This is the hinge pin of a hand-folded support arm on a fixture cart. Taking the outer face of one 6 mm lug as zero, the other lug's outer face is at 76 mm; both have 12.5 mm holes, and between them sit the arm's hub, 63.2 mm long with a 12.2 mm bore, and a loose spring washer of the same bore that the pin must pick up on its way in. With the arm raised, its load pulls the pin upward with up to 4.1 kN, spread along the hub; the arm must stay replaceable, and the yearly need is 80.

The 12.2 mm bore calls for a 12 mm pin. With the lugs' middles 70 mm apart, 4.1 kN spread along the 63.2 mm hub bends it with 4.1 kN x (70 mm / 4 - 63.2 mm / 8) = 39.4 Nm, which is 232 N/mm². Plain S235 would be on the point of yielding, so the pin is bright C45 bar, zinc plated.

A groove near each end takes a standard retaining ring for a 12 mm shaft. Either ring comes off to free the arm, and no head has to be formed. The grooves leave 77 mm between the rings, which is 1 mm of end play over the lugs.

Both ends have a 1.5 mm chamfer, so that the pin finds the loose washer and the far lug from either side. It is 87 mm long over all.

The model, in FreeCAD:

```python
"""Side pivot."""

import FreeCAD as App
import Part
from FreeCAD import Vector

PLATE_T = 6
PIVOT_D = 12
PIVOT_NOSE = 1.5
END_PLAY = 1
ARM_PITCH = 70
CIRCLIP = {12: (11.5, 1, 1.8), 16: (15.2, 1, 2.2)}  # DIN 471: groove, thickness, width


def turned(profile):
    """A round piece from its half section (radius, z)."""
    points = [Vector(x, 0, z) for x, z in profile]
    face = Part.Face(Part.makePolygon(points + points[:1]))
    return face.revolve(Vector(0, 0, 0), Vector(0, 0, 1), 360)


def grooved_pin(diameter, grip, nose=0.5):
    """Half section of a pin with a circlip groove on each side of its grip, about its middle."""
    groove, thickness = CIRCLIP[diameter][:2]
    r, slot = diameter / 2, grip / 2 + thickness + 0.1
    half = [(r, grip / 2), (groove / 2, grip / 2), (groove / 2, slot), (r, slot), (r, slot + 2.4), (r - nose, slot + 2.4 + nose), (0, slot + 2.4 + nose)]
    return half + [(x, -z) for x, z in reversed(half)]


result = turned(grooved_pin(PIVOT_D, ARM_PITCH + PLATE_T + END_PLAY, PIVOT_NOSE))
Part.show(result)
```
